Our drone lands on its belly on grass, and this part is what touches the ground behind the camera door. It bonds to a 1.5 mm ASA shell. From its front end, which lies under a 6 mm plywood frame, the keel line climbs 6 mm in the first 72 mm and 17 mm by 142 mm; 18 mm to either side the belly is about 1 mm higher. The door ahead is flush with the shell and must stay clear of flat ground, screw heads of 1.8 mm included. A second skid ahead of the door stands level with this one. In the worst landing the whole aircraft, 10.5 kg at 10 g, comes down here: 1,030 N. We need 400 a year.

The skid must lift the door's screw heads off the ground and take scraping, so it is a solid pad that stands 2.8 mm out from the shell. Its upper face follows the belly with 0.15 mm for glue. That way, in a level landing, the 1,030 N passes straight into the shell and the frame above, and the pad isn't bent.

It is 142 mm long and 36 mm wide, and its ends are rounded at 16 mm so that grass slides past. I print it in ASA, filled solid: it bonds to the shell, grows with it in the sun, and needs no tool of its own. The lower face keeps the belly's curve, so in a level landing the front end touches first, under the frame. At 5° nose up it touches 32 mm behind the front end, past the frame, and at 7° it touches 83 mm behind, past the next frame too. At both spots the pad and the shell do bend. I haven't shown that they hold: before we make the 400, press a shell with its frames and skid bonded in place at each spot with 1,030 N. If it cracks, the shell needs a rib inside, over the pad.

CAD program (build123d, mm):

```python
"""Rear skid. x runs aft from the wing's leading edge, y to the right and z up; the skid's front end is at x = 248, where the keel is at z = 3.1."""

import math
from bisect import bisect
from build123d import *

HULL = [(-446, 27, 163, 190, 217, 2.0, 2.0), (-436, 38, 150, 186, 223, 2.0, 2.0), (-418, 51, 133, 180, 229, 2.0, 2.0),
        (-392, 63, 114, 174, 232, 2.0, 2.0), (-342, 79, 85, 172, 233, 2.2, 2.1), (-276, 87, 53, 168, 233, 2.4, 2.3),
        (-200, 90, 30, 165, 233, 2.5, 2.6), (-100, 91, 15, 162, 233, 2.5, 2.9), (0, 92, 7, 160, 233, 2.5, 3.0),
        (120, 93, 3, 160, 226, 2.5, 3.0), (240, 91, 3, 162, 209, 2.6, 3.0), (320, 86, 9, 165, 199, 2.8, 3.0),
        (400, 79, 22, 167, 195, 2.8, 2.9), (480, 69, 44, 169, 194, 2.8, 2.7), (560, 57, 70, 171, 194, 2.8, 2.5),
        (650, 47, 93, 172, 193, 2.7, 2.4), (750, 38, 111, 173, 193, 2.6, 2.3), (850, 31, 126, 174, 192, 2.5, 2.3),
        (950, 28, 141, 174, 191, 2.4, 2.2), (1025, 26, 152, 174, 191, 2.3, 2.2), (1054, 20, 159, 174, 188, 2.1, 2.1),
        (1070, 8, 168, 174, 180, 2.0, 2.0)]
SEAM_DRAFT = math.tan(math.radians(1.5))  # the halves leave their tools
BOND = 0.15


def smooth(rows, x):
    """The row at x, on curves through the rows that never overshoot them."""
    k = min(max(bisect([r[0] for r in rows], x) - 1, 0), len(rows) - 2)
    rate = lambda i, j: (rows[i + 1][j] - rows[i][j]) / (rows[i + 1][0] - rows[i][0])

    def slope(i, j):
        p, q = rate(max(i - 1, 0), j), rate(min(i, len(rows) - 2), j)
        return 2 * p * q / (p + q) if p * q > 0 else 0

    return [hermite(x, rows[k][0], rows[k][j], slope(k, j), rows[k + 1][0], rows[k + 1][j], slope(k + 1, j)) for j in range(1, len(rows[0]))]


def hermite(x, x0, a, p, x1, b, q):
    h, t = x1 - x0, (x - x0) / (x1 - x0)
    return (1 + 2 * t) * (1 - t) ** 2 * a + t * (1 - t) ** 2 * h * p + t * t * (3 - 2 * t) * b + t * t * (t - 1) * h * q


def steps(a, b, n):
    return [a + (b - a) * k / n for k in range(n + 1)]


def curve(points):
    return Edge.make_spline([Vector(p) for p in points], parameters=list(range(len(points))))


def closed(*runs):
    """A wire of splines through each run of points, joined by straight lines."""
    edges = []
    for run, after in zip(runs, runs[1:] + runs[:1]):
        if len(run) > 1:
            edges.append(curve(run))
        if (Vector(run[-1]) - Vector(after[0])).length > 1e-6:
            edges.append(Edge.make_line(run[-1], after[0]))
    return Wire(edges)


def hull_skin(x, angle):
    half, keel, mid, back, above, below = smooth(HULL, x)
    c, s = math.cos(math.radians(angle)), math.sin(math.radians(angle))
    n, high = (above, back - mid) if s > 0 else (below, mid - keel)
    r = (abs(c) ** n + abs(s) ** n) ** (-1 / n)
    return Vector(x, half * r * c, mid + (high - SEAM_DRAFT * half * r * abs(c)) * r * s)


def hull_normal(x, angle):
    along, round_ = hull_skin(x + 0.5, angle) - hull_skin(x - 0.5, angle), hull_skin(x, angle + 0.05) - hull_skin(x, angle - 0.05)
    return round_.cross(along).normalized()


def hull_point(x, angle, inset=0.0):
    """A point of the station at x, that deep under the skin. Angle 0 is the right side, 90 the back."""
    n = hull_normal(x, angle)
    return hull_skin(x, angle) - Vector(0, n.Y, n.Z) * (inset / (n.Y ** 2 + n.Z ** 2))


def hull_patch(x0, x1, middle, spread, outer, inner=None, pitch=20):
    """A part of the fuselage's wall between two insets, or without the second all that lies under it. The outer one may be a function of x."""
    angles = steps(middle - spread, middle + spread, max(16, round(spread / 3)))
    rings = [[[hull_point(x, a, outer(x) if callable(outer) else outer) for a in angles]] + ([[hull_point(x, a, inner) for a in angles[::-1]]] if inner is not None else [])
             for x in steps(x0, x1, max(round((x1 - x0) / pitch), 4))]
    return Solid.make_loft([closed(*ring) for ring in rings])


def rounded(corners):
    """A face with straight sides through corners (u, v) or (u, v, radius)."""
    with BuildSketch() as sketch:
        with BuildLine():
            Polyline(*[c[:2] for c in corners], close=True)
        make_face()
        for c in corners:
            if len(c) > 2 and c[2]:
                fillet(sketch.vertices().sort_by_distance((c[0], c[1], 0))[0], c[2])
    face = sketch.sketch.face()
    return face if face.normal_at().Z > 0 else -face


def oblong(x0, x1, y0, y1, radius=0):
    return [(x0, y0, radius), (x1, y0, radius), (x1, y1, radius), (x0, y1, radius)]


SKID_THICK = 2.8
SKID_HALF = 18
SKIDS = {"front": (-150, -4), "rear": (248, 390)}


def skid_outline(which):
    return oblong(*SKIDS[which], -SKID_HALF, SKID_HALF, SKID_HALF - 2)


outline = skid_outline("rear")
middle = -90
outer = -SKID_THICK
inner = -BOND
spread = 25

xs = [c[0] for c in outline]
with BuildPart() as panel:
    add(hull_patch(min(xs) - 5, max(xs) + 5, middle, spread, outer, inner))
    extrude(Pos(0, 0, -10) * rounded(outline), 260, mode=Mode.INTERSECT)

result = panel.part
```
